One cheek of a robot's wrist is an open tray full of cable loops and plugs. This part shuts it against dust and oil mist.

Datum: the tilt axis, on the tray's flat rim; x points to the forearm.

- The rim is 10 mm wide. Its outline is about 603 x 293 mm, from x = -203 to 400, rounded at the front.
- Six M8 threads lie in the tray at (385, ±56), (302, ±127) and (196, ±127).
- Two 6.6 mm passages at (-15, ±118) let screws come up from inside the wrist.
- Cables rise up to 22 mm above the rim.
- It comes off for service, and its weight counts at the arm's end.
- No load but knocks. 1,000 a year.

Light weight, a hollow shape and 1,000 a year point to A356 in a permanent mould. The cover is a shallow dish 38 mm high with a wall of about 7 mm. Its hollow is 29 mm deep, which leaves 7 mm over the cables.

An 8 mm flange follows the tray's rim. In it runs a groove 4 mm wide and 2.4 mm deep for a 3 mm cord, which is squeezed by a fifth. The groove's middle lies 5 mm in from the edge, so the cord bears on the middle of the 10 mm rim.

Six M8 screws hold the rear half. They alone would leave the front of the cord loose, so two bosses inside the dish are tapped M6 for the screws from within. All eight screws pass inside the cord, where dust and oil mist could creep in along them, so each gets sealant under its head. The roof is 9 mm thick, and 5 mm in a shallow round recess over the tilt axis.

Only rim, groove and screw seats are milled.

The model, in FreeCAD:

```python
"""Near cover."""

import math
import FreeCAD as App
import Part
from FreeCAD import Vector

STOCK = 4
SQUEEZED = 0.8
CORD, CORD_GROOVE = 3, 4  # a sealing cord, and the width of its groove


def mirrored(half):
    """The corners of an outline that is symmetric about its first axis."""
    return half + [(p[0], -p[1], *p[2:]) for p in reversed(half) if p[1]]


def inset(corners, by):
    """The corners of the outline that runs inside a counter-clockwise one."""
    moved = []
    for before, corner, after in zip(corners[-1:] + corners, corners, corners[1:] + corners[:1]):
        at = complex(*corner[:2])
        came, goes = (way / abs(way) for way in (at - complex(*before[:2]), complex(*after[:2]) - at))
        at += 1j * (came + goes) * by / (1 + (goes / came).real)
        moved.append((at.real, at.imag, corner[2] - math.copysign(by, (goes / came).imag)))
    return moved


def stretches(corners):
    """Lines and arcs (start, end, point on the arc) round corners (x, y, radius)."""
    turns = []
    for before, corner, after in zip(corners[-1:] + corners, corners, corners[1:] + corners[:1]):
        at, size = complex(*corner[:2]), corner[2] if len(corner) > 2 else 0
        if size > 0:
            back, ahead = (way / abs(way) for way in (complex(*before[:2]) - at, complex(*after[:2]) - at))
            half = math.acos((ahead / back).real) / 2
            reach = size / math.tan(half)
            middle = at + (back + ahead) / abs(back + ahead) * size * (1 / math.sin(half) - 1)
            turns.append((at + back * reach, at + ahead * reach, middle))
        else:
            turns.append((at, at, None))
    path = [part for turn, then in zip(turns, turns[1:] + turns[:1]) for part in (turn, (turn[1], then[0], None))]
    return [tuple(None if p is None else Vector(p.real, p.imag, 0) for p in part)
            for part in path if abs(part[1] - part[0]) > 1e-6]


def outline_of(corners):
    """The wire round those corners."""
    return Part.Wire([Part.makeLine(a, b) if middle is None else Part.Arc(a, middle, b).toShape()
                      for a, b, middle in stretches(corners)])


def figure(corners):
    """The face inside those corners."""
    return Part.Face(outline_of(corners))


def drafted(corners, z, height, taper, radius=0):
    """A solid that stands on the outline at z and narrows upwards; radius rounds its top edges."""
    top = inset(corners, height * math.tan(math.radians(taper)))
    solid = Part.makeLoft([outline_of(corners), outline_of(top).translated(Vector(0, 0, height))], True, True)
    if radius:
        solid = solid.makeFillet(radius, [e for e in solid.Edges if e.CenterOfMass.z > height - 0.01])
    return solid.translated(Vector(0, 0, z))


def spin(profile, x=0, y=0, z=0):
    """Revolves a profile of (radius, height) about the vertical through a point."""
    face = figure(profile).rotated(Vector(0, 0, 0), Vector(1, 0, 0), 90)
    return face.revolve(Vector(0, 0, 0), Vector(0, 0, 1), 360).translated(Vector(x, y, z))


def boss(x, y, z, d, height, slope=3):
    """A round pad whose top lies at the place."""
    return spin([(0, -height), (d / 2 + height * math.tan(math.radians(slope)), -height), (d / 2, 0, 2), (0, 0)], x, y, z)


NEAR_CHEEK = mirrored([(400, 85, 70), (320, 143, 90), (160, 141, 200), (100, 148, 200), (-120, 122, 170), (-226, 0, 72)])
NEAR_CROWN = mirrored([(372, 108, 85), (262, 122, 120), (178, 106, 80), (112, 144, 50), (-118, 117, 165), (-220, 0, 68)])
NEAR_BOLTS = mirrored([(385, 56), (302, 127), (196, 127)])
CHEEK_BOLTS = mirrored([(-15, 118)])
GRIP = 17  # of the M8 cover screws


def cover_room(outline, deep, bosses=()):
    """The hollow of a cast cover, round its bosses (x, y, diameter)."""
    room = drafted(outline, -STOCK - 1, deep + STOCK + 1, 3, 5)
    for x, y, d in bosses:
        room = room.cut(Part.makeCone(d / 2, d / 2 + 2, deep + STOCK + 3, Vector(x, y, -STOCK - 2)))
    return room


def near_cover_body():
    crown = drafted(NEAR_CROWN, 0, 38, 4, 10)
    cheek = drafted(NEAR_CHEEK, -STOCK, 8 + STOCK, 3)
    bosses = [boss(x, y, GRIP + 3, 21, 14) for x, y in NEAR_BOLTS]
    body = crown.multiFuse([cheek, *bosses]).removeSplitter()
    return body.cut(spin([(0, 34), (99, 34, 3), (105, 39), (0, 39)]))


def near_cover_room():
    return cover_room(inset(NEAR_CROWN, 7), 29, [(x, y, 18) for x, y in CHEEK_BOLTS])


# The milled rim
flat = Part.makeBox(810, 500, STOCK + 1, Vector(-310, -250, -STOCK - 1))

# The groove of the sealing cord, its middle 5 inside the cheek's outline
deep = Vector(0, 0, SQUEEZED * CORD)
groove = figure(inset(NEAR_CHEEK, 5 - CORD_GROOVE / 2)).extrude(deep)
groove = groove.cut(figure(inset(NEAR_CHEEK, 5 + CORD_GROOVE / 2)).extrude(deep))

# M6 threads, 17 deep from the rim
tapped = [
    spin([(0, -0.5), (3, -0.5), (3, 17), (2.5, 17), (2.5, 19), (0, 19 + 2.5 / math.tan(math.radians(59)))], x, y)
    for x, y in CHEEK_BOLTS
]

# Clearance holes and spot faces of the M8 cover screws
clear = [
    spin([(0, -GRIP - 0.5), (4.5, -GRIP - 0.5), (4.5, 0), (7.5, 0), (7.5, 32), (0, 32)], x, y, GRIP)
    for x, y in NEAR_BOLTS
]

part = near_cover_body().cut(near_cover_room())
part = part.cut(flat)
part = part.cut([groove, *tapped, *clear])

result = part
Part.show(result)
```
